Please design the body of a robot's control box, 200 a year. It is hosed from all sides (IP65), and 80 W leave through its floor into heat sinks below. Sizes in mm from the middle of the floor's underside, z up.

It fits between cross members 330 apart in x, tapped M6 at y 0 and ±120, z 10. They are screwed to it before they go into the frame, where their holes give 0.5 each way. Room: 328 wide, 138 high. A lid frame is joined inside the mouth.

Both x walls: 22 sockets with flats 20 apart at y -105 and 65, z 55; M12 sockets at y ±133, z 35. The +x wall also: a 22 inlet with the same flats at y -15, z 55; an M12 gland at y 100, z 35. The +y wall: M12 at x -90, 50, 105, z 98.

Floor, M4: 200x96 round (0,-64); 96x48 round (±64,58); y 119 at x ±18, 52, 108, -50, -106. M6: (±138,-60), (±138,20). Earth studs, M4: (140,75), (140,-15), (140,135), (-140,60).

A cast box would need a tool that 200 a year hardly pay for. I cut one blank of 1.5 mm 5052-H32 by laser, with all its openings, and fold up four walls. This alloy takes the 1.5 mm inside radius. The corners have small reliefs and 0.4 mm gaps, and are welded shut, which IP65 needs.

Outside it measures 330 x 310 x 137 mm: it fills the space between the cross members and keeps clear of the limits in width and height. The floor stays flat and thin, so heat passes straight through to the sinks.

The five large sockets get 22.3 mm holes with two flats 20.2 mm apart, so a plug can't turn its socket. M12 fittings get 12.3 mm holes, M6 screws 6.6 mm and M4 screws 4.5 mm. The earth studs are pressed into 4 mm holes, and their pads stay bare when the box is anodised.

The model, in FreeCAD:

```python
"""Box, built with the middle of its floor's underside at the origin.

Heights named _Z count from the ground under the robot; BOX_Z, the height of that underside, is taken off them.
"""

import math
import FreeCAD as App
import Part
from FreeCAD import Vector

CLEAR = {3: 3.4, 4: 4.5, 5: 5.5, 6: 6.6, 8: 9}
AXLE_Z = 62.5
BELLY = 33  # from the ground to the underside of the heat sinks
CONDUIT_AT = (212, 29.5)
BOX_L = 330
BOX_W = 310
BOX_H = 137
BOX_T = 1.5
CORNER_GAP = 0.3  # in x and in y, which leaves 0.4 between the walls' edges
SINK_H = 24
FIN_PITCH = 12
SINK_Y = (-64, 58)
BOX_Z = BELLY + SINK_H
CROSS_H = 20
BOX_BOLT_Y = (-120, 0, 120)
CROSS_Z = BOX_Z + CROSS_H / 2
SOCKET_D = 22
SOCKET_Z = 112
SOCKET_Y = (-105, 65)
MAINS_Y = -15
SOCKET_FLATS = 20  # on the bushes and in their holes, so that no plug turns its socket
SENSOR_SOCKET_Y = 133
EARTH_GLAND_Y = 100
GLAND_Z = AXLE_Z + CONDUIT_AT[1]
FAR_WALL_Z = 155
VENT_X = -90
VALVE_GLAND_X = 50
BREAKER_X = 105
DECK_POSTS = [(side * 138, y) for side in (-1, 1) for y in (-60, 20)]
UNITS = {"Power supply": ([(0, SINK_Y[0])], (250, 140, 41), [(i * 100, j * 4 * FIN_PITCH) for i in (-1, 1) for j in (-1, 1)]),
         "Motor driver": ([(-64, SINK_Y[1]), (64, SINK_Y[1])], (120, 78, 32), [(i * 48, j * 2 * FIN_PITCH) for i in (-1, 1) for j in (-1, 1)]),
         "Control supply": ([(80, 119)], (84, 34, 54), [(-28, 0), (28, 0)]),
         "Contactor": ([(0, 119)], (56, 34, 52), [(-18, 0), (18, 0)]),
         "Fuse block": ([(-78, 119)], (80, 34, 36), [(-28, 0), (28, 0)])}
UNIT_SCREWS = {name: [(x + u, y + v) for x, y in places for u, v in screws] for name, (places, _, screws) in UNITS.items()}
FLOOR_STUDS = {"inlet": ((140, 75), 180), "supply": ((140, -15), 180), "lid": ((-140, 60), 0), "mast": ((140, 135), 180)}
STUD_D = 4
X, Y, Z = Vector(1, 0, 0), Vector(0, 1, 0), Vector(0, 0, 1)


def folded(width, height, t, r):
    """The section of a bent sheet, a U in the XZ plane: width is taken outside, the inside radius is r."""
    half, bend = width / 2, r + t

    def line(x1, z1, x2, z2):
        return Part.LineSegment(Vector(x1, 0, z1), Vector(x2, 0, z2)).toShape()

    def arc(side, radius):
        centre = Vector(side * (half - bend), 0, bend)
        k = radius * math.sqrt(0.5)
        return Part.Arc(centre + Vector(side * radius, 0, 0), centre + Vector(side * k, 0, -k),
                        centre + Vector(0, 0, -radius)).toShape()

    return Part.Face(Part.Wire([
        line(-half, height, -half, bend),
        arc(-1, bend),
        line(-half + bend, 0, half - bend, 0),
        arc(1, bend),
        line(half, bend, half, height),
        line(half, height, half - t, height),
        line(half - t, height, half - t, bend),
        arc(1, r),
        line(half - bend, t, -half + bend, t),
        arc(-1, r),
        line(-half + t, bend, -half + t, height),
        line(-half + t, height, -half, height),
    ]))


FLOOR_CUTS = [*[(at, CLEAR[6]) for at in DECK_POSTS], *[(at, CLEAR[4]) for screws in UNIT_SCREWS.values() for at in screws],
              *[(at, STUD_D) for at, _ in FLOOR_STUDS.values()]]
M12_HOLE = 12.3
SOCKETS = [(X * side, y, SOCKET_Z, SOCKET_D + 0.3) for side in (1, -1) for y in SOCKET_Y]
MAINS_SOCKET = (X, MAINS_Y, SOCKET_Z, SOCKET_D + 0.3)
KEYED_CUTS = [*SOCKETS, MAINS_SOCKET]
SENSOR_SOCKETS = [(X * side, y, GLAND_Z, M12_HOLE) for side in (1, -1) for y in (-SENSOR_SOCKET_Y, SENSOR_SOCKET_Y)]
GLANDS = [(X, EARTH_GLAND_Y, GLAND_Z, M12_HOLE), (Y, VALVE_GLAND_X, FAR_WALL_Z, M12_HOLE)]
VENT, BREAKER = [(Y, x, FAR_WALL_Z, M12_HOLE) for x in (VENT_X, BREAKER_X)]
BOX_BOLTS = [(X * side, y, CROSS_Z, CLEAR[6]) for side in (1, -1) for y in BOX_BOLT_Y]
WALL_CUTS = [*SENSOR_SOCKETS, *GLANDS, VENT, BREAKER, *BOX_BOLTS]
BOX_BEND = 2 * BOX_T  # outside radius


def on_wall(opening):
    out, along, z, _ = opening
    return Vector(out.x * BOX_L / 2 + abs(out.y) * along, out.y * BOX_W / 2 + abs(out.x) * along, z)


def keyed_hole(d):
    """Round, with an upright flat on each side."""
    r, y = d / 2, (SOCKET_FLATS + 0.2) / 2
    z = math.sqrt(r ** 2 - y ** 2)
    return Part.Face(Part.Wire([
        Part.Arc(Vector(0, -y, z), Vector(0, 0, r), Vector(0, y, z)).toShape(),
        Part.LineSegment(Vector(0, y, z), Vector(0, y, -z)).toShape(),
        Part.Arc(Vector(0, y, -z), Vector(0, 0, -r), Vector(0, -y, -z)).toShape(),
        Part.LineSegment(Vector(0, -y, -z), Vector(0, -y, z)).toShape(),
    ]))


def pan(length, width, height):
    """A folded pan whose walls meet at their inside corners; the weld beads that shut corners and reliefs are left out"""
    pieces = []
    for turn, across, along in ((0, length, width), (90, width, length)):
        reach = along / 2 - BOX_T - CORNER_GAP
        piece = folded(across, height, BOX_T, BOX_T).translated(Vector(0, -reach, 0)).extrude(Vector(0, 2 * reach, 0))
        reliefs = [Part.makeBox(2 * across, 2 * BOX_BEND, 2 * BOX_BEND,
                                Vector(-across, side * along / 2 - BOX_BEND, -BOX_BEND))
                   for side in (-1, 1)]  # reliefs at the ends of the bends
        pieces.append(piece.cut(reliefs).rotated(Vector(0, 0, 0), Z, turn))
    return pieces[0].fuse(pieces[1]).removeSplitter()


box = pan(BOX_L, BOX_W, BOX_H)
holes = [Part.makeCylinder(d / 2, BOX_T, Vector(*at, 0), Z) for at, d in FLOOR_CUTS]
holes += [Part.makeCylinder(cut[3] / 2, BOX_T, on_wall(cut) - Z * BOX_Z, cut[0] * -1) for cut in WALL_CUTS]
for cut in KEYED_CUTS:
    holes.append(keyed_hole(cut[3]).translated(on_wall(cut) - Z * BOX_Z).extrude(cut[0] * -BOX_T))
box = box.cut(holes)

result = box
Part.show(result)
```
